- Job: closes the top of the drawer end of a portable painter's box, and carries the whole box by its handle.
- Side walls: 10 mm thick, outer faces 270 mm apart. Each wall end has four notches 6.1 mm high and 10 mm deep, centred 3, 15, 27 and 39 mm below the rim.
- Below: a shelf, its top 42 mm under the rim. Above: a lid that closes on the rim.
- Handle: two brackets centred 50 mm either side of the middle, 18.5 mm below the rim. Each has two 3.5 mm screws 28 mm apart, reaching 8.6 mm in. Together they pull 70 N straight outwards.
- Lid catches: centred 108 mm either side, each on two 2 mm screws 19 mm apart, 12 mm below the rim, reaching 6.7 mm in.
- A stowed part 24 mm wide crosses the rail at the middle and dips up to 9.5 mm below the rim.
- Air of 35 to 70% humidity; 20,000 a year.

The handle decides this rail: 70 N has to pass from four screws into two corner joints. I use beech, 270 x 42 x 10 mm, with the grain along the length. The 10 mm thickness leaves 1.4 mm of wood beyond the tips of the handle screws.

Each end has four fingers to fill the walls' notches. An outward pull loads their glue in shear. Seven faces of 10 x 10 mm at each end give 70 / 1400 = 0.05 MPa.

The middle notch is 26 mm wide, for 1 mm of room each side of the stowed part, and 9.5 mm deep. It leaves 32.5 mm of height. Bending there is 35 N x 80 mm / 542 mm³ = 5 MPa, so the notch costs nothing that matters.

The blank is planed, and a saw cutter makes fingers and notch with square corners. Pilot holes, 2.5 mm for the handle and 1.4 mm for the catches, are drilled from the outer face, so the fittings need no marking out.

The model, in FreeCAD:

```python
"""Front rail.

x runs from the middle, y up from the lower edge, so that the rim is at y = 42, and z inwards from the outer face.
HANDLE_Z and RIM are heights above the table.
"""

import FreeCAD as App
import Part
from FreeCAD import Vector

WIDTH = 270
WALL = 10
WALL_H = 120
RAIL_H = 42
PLY = 3
FINGER = 6
FIT = 0.1
FOOT_H = 5
BASE = FOOT_H + PLY
RIM = BASE + WALL_H
NOTCH_W, NOTCH_DEEP = 26, 9.5
HASP_PILOT = (1.4, 7.5)
HANDLE_PILOT = (2.5, 8)
HANDLE_X = 50
HANDLE_Z = 109.5
BRACKET_HOLE_X = 14
HASP_X = 108
HASP_SCREW_X = 9.5
CATCH_SCREW_X = 12


def bands(height, first):
    """Middles of every second finger, counted from the top edge."""
    return [height - (n - 0.5) * FINGER for n in range(first, height // FINGER + 1, 2)]


def pilot_points(x, screw_x, y):
    return [Vector(i * x + j * screw_x, y, 0) for i in (1, -1) for j in (1, -1)]


rail = Part.makeBox(WIDTH, RAIL_H, WALL, Vector(-WIDTH / 2, 0, 0))

cuts = [
    Part.makeBox(2 * WALL, FINGER + FIT, WALL, Vector(x - WALL, y - (FINGER + FIT) / 2, 0))
    for x in (WIDTH / 2, -WIDTH / 2)
    for y in bands(RAIL_H, 2)
]
# lets the stowed part cross the rail
cuts.append(Part.makeBox(NOTCH_W, NOTCH_DEEP, WALL, Vector(-NOTCH_W / 2, RAIL_H - NOTCH_DEEP, 0)))
for point in pilot_points(HASP_X, HASP_SCREW_X, RAIL_H - CATCH_SCREW_X):
    cuts.append(Part.makeCylinder(HASP_PILOT[0] / 2, HASP_PILOT[1], point))
for point in pilot_points(HANDLE_X, BRACKET_HOLE_X, HANDLE_Z - RIM + RAIL_H):
    cuts.append(Part.makeCylinder(HANDLE_PILOT[0] / 2, HANDLE_PILOT[1], point))

result = rail.cut(cuts)
Part.show(result)
```
